A 7 mm anodised aluminium rod slides in a tube to set the leg length of a walking aid, and this ring must lock it by hand against 100 N and take out its play. It stands on the tube's upper end, which is 17 mm across outside and 11.6 in the bore. From that end as datum, a screwed collar comes down over it; the collar's inner cone leans 15.5 degrees a side and, when tight, measures 11.6 mm across at 4.3 up and 9.7 at 7.8. The collar has a 2 mm pitch. The ring is fitted over the rod's end, and 40,000 are needed a year.

The ring has to close on the rod and open again many times, so I use plain nylon, which bends more readily than a filled grade, and mould it complete.

Its outside follows the collar's cone, from 13.6 mm across near the foot to 10.4 at the top, 6.5 up. One slit, 1.2 mm wide at the foot and 1.6 at the top, lets it close. The mould forms it with a blade.

The collar touches only the upper 2 mm or so, so the grip belongs there too. The bore is 6.96 mm over its top 2.8 mm, just under the rod's size, and slightly wider below. With a friction of 0.2, the cone turns an axial push of 250 N into roughly the 100 N of hold required, which a test must confirm.

A spigot 11.4 across and 3 long centres the ring in the tube with 0.16 mm of play.

The part in CadQuery (millimetres):

```python
"""Collet. It stands on the sleeve's end at z = 0 and is drawn as moulded, before the collar squeezes it."""

import math
import cadquery as cq

ROD_D = 7
SLEEVE_BORE = 10.4
SLEEVE_L = 122
BORE_DRAFT = 0.55
COLLET_D, COLLET_TIP_D, COLLET_H, COLLET_SPIGOT, COLLET_SLIT, COLLET_LAND = 14, 10.4, 6.5, 3, 1.2, 2.8
BORE_FLARE = math.tan(math.radians(BORE_DRAFT))


def collet_radius(z):
    return (COLLET_D + (COLLET_TIP_D - COLLET_D) * z / COLLET_H) / 2


bore, spigot = ROD_D / 2 - 0.02, (SLEEVE_BORE + SLEEVE_L * BORE_FLARE) / 2 - 0.08
collet = (
    cq.Workplane("XZ")
    .polyline([
        (bore + 0.08, -COLLET_SPIGOT),
        (spigot - 0.2, -COLLET_SPIGOT),
        (spigot, 0),
        (collet_radius(0.8), 0),
        (collet_radius(0.8), 0.8),
        (collet_radius(COLLET_H), COLLET_H),
        (bore, COLLET_H),
        (bore, COLLET_H - COLLET_LAND),
    ])
    .close()
    .revolve(360, (0, 0, 0), (0, 1, 0))
)
slit = (
    cq.Workplane("YZ")
    .polyline([
        (-COLLET_SLIT / 2, -COLLET_SPIGOT - 1),
        (COLLET_SLIT / 2, -COLLET_SPIGOT - 1),
        (COLLET_SLIT / 2 + 0.2, COLLET_H + 1),
        (-COLLET_SLIT / 2 - 0.2, COLLET_H + 1),
    ])
    .close()
    .extrude(COLLET_D)
)

result = collet.cut(slit)
```
